We need a lid for the rear half of a small walking rover's body, to keep thrown sand off the circuit boards while warm air gets out.

It rests on four round posts, 6 mm across, with M2.5 screws from above. Take the midpoint of the front pair as datum, at the posts' top: they stand at x ±11, y 0 and y 133. The body's walls are 46 mm apart outside, and their top edges lie 6.5 mm below the posts' tops. A front lid, 58 mm wide, ends at y 6 and lies 6 mm below. The tail plate is at y 147.

Leads to the moving legs pass outside the walls, so stay less than 7 mm below the posts' tops there. The cover carries no payload, only the odd hand. Twenty a year.

The cover is 0.5 mm 5052-H32, laser-cut, with one bend along each side. A flat sheet this thin would be limp over the 133 mm between posts, so both edges are folded down at 45° as wings. They stiffen it lengthwise and bring its edges out to 31 mm from the centre line, 8 mm outside the walls, so that sand runs off clear of the body. Air leaves under the wings.

The wings end 6.9 mm below the posts' tops, just above the leads. The cover runs from y −4 to 145: it overlaps the front lid by 10 mm and stops 2 mm short of the tail plate. Its screw holes are 3.2 mm for M2.5, which takes up the scatter of the bent parts below. The top has no slit for the air. Even one only 1.2 mm wide along the middle would lie open above the circuit boards, and most sand is finer than that and would fall through. The gaps of 5 mm between walls and wings let the air out without it.

CAD program (CadQuery, mm):

```python
"""Rear cover."""

import math

import cadquery as cq

MIDDLE_Y = 0
REAR_Y = 133
SIDES = (-1, 1)
THIN = 0.5
WIDE = {2: 2.4, 2.5: 3.2}  # clearance hole for each screw, where a bend's scatter comes in
COVER_FROM = -4
COVER_TO = 145
COVER_HALF = 24
COVER_WING = 7
COVER_X = 11  # its screws
COVER_SCREWS = [(side * COVER_X, y) for y in (MIDDLE_Y, REAR_Y) for side in SIDES]


def both_sides(half):
    """Points on the +x side, and their mirror images."""
    return [*half, *[(-x, y) for x, y in reversed(half)]]


# the wings bend down at 45 degrees
slant = THIN * math.sqrt(0.5)
section = both_sides(
    [
        (COVER_HALF - THIN * math.tan(math.radians(22.5)), 0),
        (COVER_HALF + COVER_WING - slant, THIN - COVER_WING - slant),
        (COVER_HALF + COVER_WING, THIN - COVER_WING),
        (COVER_HALF, THIN),
    ]
)

cover = (
    cq.Workplane("XZ", origin=(0, COVER_FROM, 0))
    .polyline(section)
    .close()
    .extrude(-(COVER_TO - COVER_FROM))
)
cover = cover.edges("|Y").edges(">>Z[-2]").fillet(THIN)  # inside of the bends
cover = cover.edges("|Y").edges(">Z").fillet(2 * THIN)  # outside of the bends

screws = cq.Workplane("XY").pushPoints(COVER_SCREWS).circle(WIDE[2.5] / 2).extrude(THIN)

result = cover.cut(screws)
```
